The roof of a small quadcopter carries the battery, which presses on it with 17 N at full thrust. Measured from the frame's centre, with y toward the tail, it rests on 5 mm posts with M3 threads at (±11.4, -26.4), (±11.4, 24.3) and (±11.4, 73.3), and on two nose pieces with M3 threads at (±14.2, -49.7). A camera mount is screwed down through the four front points. The battery lies flat over the rest, held by two 20 mm straps that pass round the plate near y = 1 and y = 54. A plug holder stands from y = 78.8 back, and its lip lies over the plate from y = 73.8. The frame flies in dry weather and weight counts; 3,000 are needed a year.

Everything that this plate meets is flat, so it is routed from 2 mm phenolic laminate, a cheap and light sheet. The worst span is the 50.7 mm between the front and middle posts. With 17 N at its middle and 19.1 mm of width left beside the window, the stress is (17 x 50.7 / 4) / (19.1 x 2² / 6) = 17 MPa, well under the 100 MPa or so at which the laminate breaks.

The four rear holes are countersunk to 6.8 mm so that the M3 heads lie flush under the battery. That leaves only 0.2 mm of straight hole, so these screws must not be overtightened. The four front holes are plain, 3.2 mm. The edges draw in to 29.6 mm wide at the front strap and 26 mm at the rear one, which keeps the straps from sliding along. A window and three slanted slots save weight. The plate ends at y = 78.5, just short of the plug holder.

The part in CadQuery (millimetres):

```python
"""Top plate."""

import math

import cadquery as cq

DECK_T = 2
M3_CLEAR = 3.2
INSIDE_R, OUTSIDE_R = 1.5, 0.6  # corners of routed outlines
POST_X = 11.4
POST_Y = (-26.4, 24.3, 73.3)
NOSE_SCREW_X = 14.2
NOSE_TOP_Y = -49.7
TOP_HALF = [(15.3, -53.3), (17.2, -51.5), (17.2, -47), (16, -43.5), (16, -12), (14.8, -10), (14.8, 12), (16.5, 14), (16.5, 29), (15.3, 32),
            (15.3, 40), (13, 45), (13, 63), (15.5, 69), (15.5, 76), (13, 78.5)]
TOP_WINDOW = [(-5.5, 3), (0, -1), (5, 8), (5, 14), (2.5, 21), (-5.5, 10.5)]
GILL_Y, GILL_L, GILL_W, GILL_ANGLE = (36, 42, 48), 10, 3, -35
CSK_D = 6.8  # ISO 10642 M3


def both_sides(half):
    """A half outline and its mirror image in x."""
    return [*half, *[(-x, y) for x, y in reversed(half)]]


def is_convex(before, corner, after):
    """Whether an anticlockwise outline turns left at a corner."""
    return ((corner[0] - before[0]) * (after[1] - corner[1])
            - (corner[1] - before[1]) * (after[0] - corner[0])) > 0


def round_corners(plate, corners, radius):
    """Fillet the upright edges that stand on the given corners."""
    def on_corner(edge):
        c = edge.Center()
        return any(math.hypot(c.x - x, c.y - y) < 0.01 for x, y in corners)

    return plate.edges("|Z").filter(on_corner).fillet(radius)


POSTS = [(side * POST_X, y) for y in POST_Y for side in (1, -1)]
MOUNT_SCREWS = both_sides([(NOSE_SCREW_X, NOSE_TOP_Y), (POST_X, POST_Y[0])])

outline = both_sides(TOP_HALF)
outside = [p for a, p, b in zip(outline[-1:] + outline[:-1], outline, outline[1:] + outline[:1]) if is_convex(a, p, b)]
inside = [p for p in outline if p not in outside]

plate = cq.Workplane("XY").polyline(outline).close().extrude(DECK_T)
plate = round_corners(plate, inside, INSIDE_R)
plate = round_corners(plate, outside, OUTSIDE_R)

window = cq.Workplane("XY").polyline(TOP_WINDOW).close().extrude(DECK_T).edges("|Z").fillet(INSIDE_R)

result = (
    plate.cut(window)
    .faces(">Z").workplane(origin=(0, 0, DECK_T))
    .pushPoints([(0.4, y) for y in GILL_Y])
    .slot2D(GILL_L, GILL_W, GILL_ANGLE)
    .cutThruAll()
    .pushPoints(MOUNT_SCREWS)
    .hole(M3_CLEAR)
    .pushPoints(POSTS[2:])
    .cskHole(M3_CLEAR, CSK_D, 90)
)
```
